Field crews change a drone's two battery packs together, so the packs ride on a tray that slides out to the rear. Each is 64 wide, 200 long, 91 high and weighs 2.65 kg; they lie side by side at x ±32.5, held by two 20 mm straps at y ±55. Datum: the cage's centre, y rearward.

The tray runs in two grooves, 2 mm high and 4 deep, whose mouths are 138 mm apart. It stops on a wall at y = -122. Two latch plungers stand on it at x ±56, y = 136, each with a 5 mm pin through the tray and two M3 fixings 13 mm fore and aft. Straps pass beneath, with 3 mm to the cage floor.

It needs a grip for a gloved hand. A hard landing loads the packs at 67 m/s², gravity included. 50 a year.

The tray's thickness is set by the 2 mm grooves: I take 1.5 mm 5052-H32, laser-cut and bent. It is 145 mm wide, so each edge sits 3.5 mm in its groove, and the front corners taper by 4 mm to find the way in.

Two lips, 88 wide and 30 high, are bent up at y ±102. They hold the packs fore and aft with 2 mm left at each end for a pad. Slots of 3.5 x 22 mm pass the straps.

Behind the rear lip an opening 92 mm wide and nearly 50 deep leaves a 12 mm bar as the handle. The plungers' studs are pressed in from below, flush. All cut edges are broken by 0.25 mm on both faces: left sharp by the laser, they would cut the hand that pulls and the straps that turn through their slots under load. Only the four stud holes stay sharp, where the studs need that metal to grip.

Sixteen slots save weight. A hard landing puts about 355 N on the tray; across the slots some 108 mm of length remains, 1.5% weaker for its broken edges, and the bending there is about 167 MPa, against a yield near 190. I would not cut more away.

CAD program (build123d, mm):

```python
"""Battery tray."""

import math
from build123d import *

POST_D = 12
POST_AT = (77, 116)
GUIDE_X = 69
GROOVE = (4, 2)
DRAWER_T, DRAWER_PLAY, DRAWER_BEND_R, DRAWER_SLOT, DRAWER_SLOT_PITCH = 1.5, 0.5, 2, (40, 12), (56, 24)
LIP_W = 88
LIP_H = 30
RELIEF_W = 2
EDGE_BREAK = 0.25  # on both faces, for the hand and the straps
HANDLE_Y = 152
HANDLE_W = 12
PLUNGER_AT = (56, 136)
PLUNGER_HOLE = 6
PLUNGER_STUD_Y = 13
PACK = (64, 200, 91)
PACK_X = 32.5
PACK_PAD_T = 2
STRAP_W, STRAP_T, STRAP_Y = 20, 1.5, 55
WALL_Y = POST_AT[1] + POST_D / 2
LIP_Y = PACK[1] / 2 + PACK_PAD_T
UP = (0, 0, 1)


def corners(x, y):
    return [(x, y), (-x, y), (-x, -y), (x, -y)]


def section(points, plane=Plane.XZ):
    """A closed outline; a third number rounds that corner."""
    with BuildSketch(plane) as outline:
        with BuildLine():
            Polyline(*[p[:2] for p in points], close=True)
        make_face()
        for p in points:
            if len(p) > 2:
                fillet(outline.vertices().sort_by_distance((*p[:2], 0))[0], p[2])
    return outline.sketch


def holes(places, d):
    with BuildSketch() as pattern:
        with Locations(places):
            Circle(d / 2)
    return pattern.sketch


STRAP_X = PACK_X + PACK[0] / 2 + STRAP_T / 2
PLUNGER_PLACES = [(s * PLUNGER_AT[0], PLUNGER_AT[1]) for s in (1, -1)]
PLUNGER_STUDS = [(x, y + s * PLUNGER_STUD_Y) for x, y in PLUNGER_PLACES for s in (1, -1)]


def upstand(y, t, radius, width, top):
    """A flange bent up from a sheet on z = 0; its inner face is at y."""
    s = math.copysign(1, y)
    root = y - s * (radius + 1)
    extrude(section([(root, 0), (y + s * t, 0, radius + t), (y + s * t, top), (y, top), (y, t, radius), (root, t)], Plane.YZ), width / 2, both=True)


LIP_ROOT = LIP_Y - DRAWER_BEND_R - 1


def drawer_plan():
    """Two tapered tongues lead it into the guides and stop on the front wall; the rear lip leaves the handle's opening."""
    half, gap, taper = GUIDE_X + GROOVE[0] - DRAWER_PLAY, LIP_W / 2 + RELIEF_W, GROOVE[0]
    side = [(gap, -LIP_ROOT), (gap, -WALL_Y, 2), (half - taper, -WALL_Y), (half, 3 * taper - WALL_Y), (half, HANDLE_Y + HANDLE_W, 12)]
    with BuildSketch() as plan:
        add(section(side + [(-p[0], *p[1:]) for p in reversed(side)], Plane.XY))
        add(section([(gap, LIP_ROOT), (gap, HANDLE_Y, 6), (-gap, HANDLE_Y, 6), (-gap, LIP_ROOT)], Plane.XY), mode=Mode.SUBTRACT)
        with Locations(corners(STRAP_X, STRAP_Y)):
            RectangleRounded(STRAP_T + 2, STRAP_W + 2, 1, mode=Mode.SUBTRACT)
        with GridLocations(*DRAWER_SLOT_PITCH, 2, 8):
            SlotOverall(*DRAWER_SLOT, mode=Mode.SUBTRACT)
        add(holes(PLUNGER_PLACES, PLUNGER_HOLE), mode=Mode.SUBTRACT)
    return plan.sketch


def cut_edges(edges):
    """Those along the cut, on both faces of the sheet; not those that run through its thickness, nor the lines where a bend starts and ends."""
    def through(p):
        return abs(p.Z - DRAWER_T / 2) < 0.01 or (p.Z > LIP_H - 0.01 and abs(p.X) > 1)

    def bend(e):
        return abs(e.length - LIP_W) < 0.01 and (e @ 0.5).Z < LIP_H / 2

    return [e for e in edges if not through(e @ 0.5) and not bend(e)]


with BuildPart() as tray:
    extrude(drawer_plan(), DRAWER_T, dir=UP)
    for s in (1, -1):
        upstand(s * LIP_Y, DRAWER_T, DRAWER_BEND_R, LIP_W, LIP_H)
    chamfer(cut_edges(tray.edges()), EDGE_BREAK)
    extrude(holes(PLUNGER_STUDS, 3), DRAWER_T, dir=UP, mode=Mode.SUBTRACT)  # last, so that their edges stay sharp and the studs grip

result = tray.part
```
